Design the hand screw that shuts a hinged clamp on a gate. A patient's safety depends on the gate staying shut, so a turn or two of slack must not open it.

Distances run along the screw's axis, which lies level, from the outer face of the moving ear.

- Moving ear: 0 to 8 mm deep, plain 9 mm hole.
- Fixed ear: 9 to 17 mm deep, tapped M8 through.
- A loose collar, 8.1 mm bore, 16 across and 10 long, sits on the moving ear and must turn with the screw.
- The clamp's round body stands 16.5 mm above the ear, centred 38 mm from the axis. Fingers must pass over it.
- Turned by hand without a tool, with about 50 N.
- Indoors, handled many times a day.
- Five a year.

One 8 mm rod can be screw, stem and handle, so I thread its end and bend the rest into a crank. Stainless 304 needs no coating to wear off in the hand or the thread.

The rod reaches 20 mm below the ear's face, 11 mm past the start of the fixed ear. At 1.25 mm pitch that takes nine turns to free. The thread is 14 mm long, which covers the whole tapped ear.

The stem rises 45 mm before the crank turns off. The rod's underside then passes 24 mm above the clamp's body, enough for fingers. A 40 mm throw at 50 N gives 2 N m, or about 1.2 kN of clamping. By itself the rod has no shoulder and slides through the 8.1 mm collar, which then neither turns with it nor presses on the ear. So the collar, of stainless 304 too, is welded to the stem with a 3 mm fillet round its outer face only, away from the thread, and with its inner face 20 mm from the rod's threaded end. The handle is 40 mm long too, and the bends have a 12 mm radius.

The part in build123d (millimetres):

```python
"""Latch screw. A crank with an M8 thread, measured from its collar's face. It frees the flap after nine turns; left slack, it hangs down and stays in."""

from build123d import *

LEAD_IN = 0.5
LATCH_CRANK = (45, 40, 40)
LATCH_BEND = 12
LATCH_GRIP = 20  # from the threaded end to the inner face of the collar, which is welded on at its outer face

stem, throw, handle = LATCH_CRANK
with BuildPart() as p:
    with BuildLine():
        FilletPolyline((0, 0, -LATCH_GRIP), (0, 0, stem), (throw, 0, stem), (throw, 0, stem + handle), radius=LATCH_BEND)
    with BuildSketch(Plane.XY.offset(-LATCH_GRIP)):
        Circle(4)
    sweep()
    chamfer([face.edge() for face in p.faces().filter_by(GeomType.PLANE)], LEAD_IN)

result = p.part
```
